- Clamps the large end of a rubber boot onto a steering joint's housing.
- Seat: a waist in the boot, 26.3 mm across and 2.2 mm wide. The rubber there is 1.8 mm thick and lies on a steel groove.
- The rubber sides of the waist can yield 0.3 mm each. The bead below is 30 mm across, and the ring is opened to pass it.
- It should press the rubber in by 0.1 to 0.2 mm, all the way round, with no gap for water.
- No screw or ear that could catch mud or brush.
- Outdoors, hosed down often.
- Quantity: 100,000 a year.

A single open ring leaves a gap at its ends, and water would find it. Two close turns of spring wire press all round and still open by hand, with nothing sticking out.

The wire is 0.8 mm thick. Seated, the coil is 26.8 mm across its wire centres and 26.0 mm inside, so it sinks 0.15 mm into the rubber. The turns are 0.05 mm apart. Where the wire's ends overlap, the coil is 2.5 mm wide and pushes 0.15 mm into each side of the waist, which the rubber allows.

To keep pressing, it is coiled 120° further than it sits, which makes it about 23 mm across when free. The finish is black zinc flake, which, unlike electroplating, puts no hydrogen into hard spring wire.

CAD program (CadQuery, mm):

```python
"""Large ring."""

import math

import cadquery as cq

RING_TURNS = 2
COIL_GAP = 0.05
LARGE_RING_D = 26.8
LARGE_WIRE = 0.8
diameter = LARGE_RING_D
wire = LARGE_WIRE

pitch = wire + COIL_GAP
height = RING_TURNS * pitch
path = cq.Wire.makeHelix(pitch, height, diameter / 2, center=cq.Vector(0, 0, -height / 2))
start = cq.Plane(
    origin=(diameter / 2, 0, -height / 2),
    xDir=(1, 0, 0),
    normal=(0, math.pi * diameter, pitch),
)
ring = cq.Workplane(start).circle(wire / 2).sweep(cq.Workplane(obj=path), isFrenet=True)

result = ring
```
